- Carries the piston's force to a yoke in front of a guided air cylinder; stroke 80 mm.
- Datum: the rod's front end, on the floor of a 20 mm seat, 5 mm deep, in the yoke. An M10 screw enters it by 20.5 mm and is tightened to 25 N m.
- Drawn back, the housing's face lies at 15 mm, so 10 mm of rod shows. Only there can the rod be held against turning. The housing has a seal and a bush for a 20 mm rod.
- Two sleeves and a two-piece piston, all of 14 mm bore, are clamped from 179 to 253 mm. A 2.5 mm spring washer and an M12 × 1.25 nut, 10.8 mm high, follow. Clamping force 11.7 kN. An O-ring in the piston seals on the rod.
- The cover's floor is at 270 mm.
- Force: 3,740 N out and 3,364 N back at 12 bar.
- Surroundings: washed with water. Make 200 a year.

The exposed length is washed and runs in a seal, so the rod is 304 stainless bar, turned at both ends, then ground and polished to 19.96 mm.

A shoulder at 179 mm takes the outward thrust, and the nut takes the return. The journal is 13.96 mm. A 20° ramp leads down to the thread, so the O-ring slides on uncut. The 10.2 mm relief before the thread is the weakest section: 11,700 / 81.7 = 143 MPa from clamping. The rod ends at 267.5 mm, 2.5 mm short of the cover.

Two flats, 17 mm apart and 6.5 mm long, take a thin spanner in the 10 mm gap. They ramp out before 15 mm, so in service the seal never meets an edge. The front end has a 20° lead-in for the seal and is tapped 24 mm deep for the M10 screw.

The model, in FreeCAD:

```python
"""Piston rod."""

import math
import FreeCAD as App
import Part
from FreeCAD import Vector

STROKE = 80
SLIDE_PLAY = 0.04  # off every sliding or slip-fitted shaft
DRILL_ANGLE = 140
M10 = (10, 1.5, 8.5)
M12_FINE = (12, 1.25, 10.8)
DRILL_ON = 4  # pitches that a blind hole is drilled past its thread
HOUSING_L = 105
ROD_D = 20
BARREL_L = 112
SPIGOT_L = 5
RECESS_DEPTH = 2.5
JOURNAL_D = 14
SLEEVE_L = 30
ROD_RELIEF_D, ROD_RELIEF_W, ROD_THREAD_L, ROD_THREAD_EDGE = 10.2, 4, 14.5, 1
ROD_LEAD, ROD_LEAD_ANGLE = 2, 20  # eases the rod through its seal, and the journal through the gasket
ROD_FLATS, ROD_FLAT_L, ROD_FLAT_RAMP = 17, 6.5, 30  # for a spanner; the ramp spares the seal's lip
BUFFER_T = 4
YOKE_GAP = 10
SEAT_DEPTH = 5
ROD_TAP_DEPTH = 24
CAP_X = HOUSING_L + BARREL_L
BUFFER_OUT = BUFFER_T - RECESS_DEPTH
PISTON_L = BARREL_L - STROKE - 2 * (SPIGOT_L + BUFFER_OUT)
PISTON_X = CAP_X - SPIGOT_L - BUFFER_OUT - PISTON_L
ROD_X = -YOKE_GAP - SEAT_DEPTH
ROD_SHOULDER = PISTON_X + RECESS_DEPTH - SLEEVE_L - ROD_X
ROD_THREAD_AT = ROD_SHOULDER + 2 * (SLEEVE_L - RECESS_DEPTH) + PISTON_L
ROD_L = ROD_THREAD_AT + ROD_THREAD_L


def tan(degrees):
    return math.tan(math.radians(degrees))


def drill_point(d):
    return d / 2 / tan(DRILL_ANGLE / 2)


def half_section(*points):
    """Half of a round piece's section, as (diameter, z)."""
    corners = [Vector(d / 2, 0, z) for d, z in points]
    return Part.Face(Part.makePolygon(corners + corners[:1]))


def round_piece(*points):
    """A round piece about the z axis, as (diameter, z)."""
    return half_section(*points).revolve(Vector(0, 0, 0), Vector(0, 0, 1), 360)


def tapped_hole(thread, depth):
    """A blind tapped hole from z = 0 up."""
    d, pitch, core = thread
    edge = pitch / 4
    drilled = depth + DRILL_ON * pitch
    return round_piece((0, 0), (d + 2 * edge, 0), (d, edge), (d, depth), (core, depth), (core, drilled),
                       (0, drilled + drill_point(core)))


def groove(root, outside, at, width):
    """The ring that a groove takes out, from z = at up."""
    base = Vector(0, 0, at)
    return Part.makeCylinder(outside / 2, width, base).cut(Part.makeCylinder(root / 2, width, base))


def rod_blank(d, length, lead, angle, thread, depth):
    """A ground rod whose front end has a lead-in of that length and angle, and is tapped for the screw that holds it to the yoke."""
    ground = d - SLIDE_PLAY
    blank = round_piece((0, 0), (ground - 2 * lead * tan(angle), 0), (ground, lead), (ground, length), (0, length))
    return blank.cut(tapped_hole(thread, depth))


journal, d, relief_at, flat_end = JOURNAL_D - SLIDE_PLAY, M12_FINE[0], ROD_THREAD_AT - ROD_RELIEF_W, SEAT_DEPTH + ROD_FLAT_L
rod = rod_blank(ROD_D, ROD_SHOULDER, ROD_LEAD, ROD_LEAD_ANGLE, M10, ROD_TAP_DEPTH)
rod = rod.fuse(round_piece((0, ROD_SHOULDER), (journal, ROD_SHOULDER), (journal, relief_at - (journal - d) / 2 / tan(ROD_LEAD_ANGLE)),
                           (d, relief_at), (d, ROD_L - ROD_THREAD_EDGE), (d - 2 * ROD_THREAD_EDGE, ROD_L), (0, ROD_L))).removeSplitter()
rod = rod.cut(groove(ROD_RELIEF_D, JOURNAL_D, relief_at, ROD_RELIEF_W))

# spanner flats
for side in (1, -1):
    outline = [(ROD_D / 2, SEAT_DEPTH), (ROD_FLATS / 2, SEAT_DEPTH), (ROD_FLATS / 2, flat_end),
               (ROD_D / 2, flat_end + (ROD_D - ROD_FLATS) / 2 / tan(ROD_FLAT_RAMP))]
    corners = [Vector(-ROD_D / 2, side * y, z) for y, z in outline]
    flat = Part.Face(Part.makePolygon(corners + corners[:1])).extrude(Vector(ROD_D, 0, 0))
    rod = rod.cut(flat)

result = rod
Part.show(result)
```
